An airlock at the end of a sterile filling machine needs a wall with a passage for tubs, between a partition and an end skin 787 mm apart and from the deck to a ceiling 1150 mm above it. The passage is centred 452 mm from the end skin and served by a bought sliding shutter with a clear way of 420 × 550 mm, whose frame stands on the deck and has M6 threads 242 mm either side of that centre, 100 and 900 mm up. The wall is welded gas-tight all round, meets peroxide on the airlock's side and room air on the other, and carries a pressure difference of about 30 Pa; six are made a year.

The load is small: 30 Pa on 0.9 m² is 27 N, and the shutter's weight rests on the deck. A flat 3 mm sheet of 316, laser-cut, is therefore enough, and it welds readily to its neighbours.

It fills the bay at 787 × 1150 mm. The passage matches the shutter's 420 × 550 mm and is open at the bottom, so that no sill stands in a tub's way. Its upper corners have 20 mm radii.

The four screw holes are 7 mm for M6. They lie up to 935 mm apart across the diagonal, where the bought frame and the cut sheet may disagree, and 7 mm leaves 0.5 mm all round each screw. The screw heads still cover the holes.

CAD program (build123d, mm):

```python
"""Lock wall. Closes the airlock toward the room.
x = 0 is the outer face of the 3 mm end skin, y = 0 is the floor, 850 below the deck, and z runs through the sheet"""

from collections import namedtuple
from build123d import *

DECK = 850
CEILING = 2005


def grid(across, along, x=0, y=0):
    return [(x + i * across / 2, y + j * along / 2) for i in (-1, 1) for j in (-1, 1)]


SKIN = 3
MODULES = (0, -793, -1960, -3165, -3660)  # the second is the partition's face away from the airlock
Tower = namedtuple("Tower", "name x deep port")
FAR = Tower("Far", -5750, 420, -370)
TOWER_W = 1000
CEILING_T = 5
OUTFEED_X = -455
PARTITIONS = (MODULES[1], FAR.x - TOWER_W)
PASS = (420, 550)
SHUTTER_SCREWS, SHUTTER_HOLE = grid(PASS[0] + 64, 800, 0, 500), 7  # ISO 273 coarse for M6
LOW = (Align.CENTER, Align.CENTER, Align.MIN)


def outline(corners, plane=Plane.XY):
    """A face through corners (u, v); a third value rounds the corner, or chamfers it if negative."""
    turning = sum(a[0] * b[1] - a[1] * b[0] for a, b in zip(corners, [*corners[1:], corners[0]]))
    with BuildSketch(plane) as sketch:
        Polygon(*[c[:2] for c in (corners if turning > 0 else corners[::-1])], align=None)
        for u, v, size in [c for c in corners if len(c) > 2 and c[2]]:
            corner = sketch.vertices().sort_by_distance((u, v, 0))[0]
            fillet(corner, size) if size > 0 else chamfer(corner, -size)
    return sketch.sketch


def raise_up(face, z0, z1, mode=Mode.ADD):
    """Extrudes a face of the XY plane from z0 to z1."""
    extrude(face.moved(Pos(0, 0, z0)), z1 - z0, dir=(0, 0, 1), mode=mode)


def bores(d, points, z0, z1, at=Location(), mode=Mode.SUBTRACT):
    """Round holes (or pins) at points of a frame, from z0 to z1 along its Z."""
    with Locations(*[at * Pos(x, y, min(z0, z1)) for x, y in points]):
        Cylinder(d / 2, abs(z1 - z0), align=LOW, mode=mode)


def pass_wall(start, middle, end):
    """A wall from deck to ceiling, with a shutter's pass and screw holes."""
    near, far, top = middle - PASS[0] / 2, middle + PASS[0] / 2, DECK + PASS[1]
    raise_up(outline([(start, DECK), (near, DECK), (near, top, 20), (far, top, 20), (far, DECK), (end, DECK), (end, CEILING - CEILING_T), (start, CEILING - CEILING_T)]), 0, SKIN)
    bores(SHUTTER_HOLE, SHUTTER_SCREWS, 0, SKIN, Pos(middle, DECK))


with BuildPart() as wall:
    pass_wall(PARTITIONS[0] + SKIN, OUTFEED_X, -SKIN)

result = wall.part
```
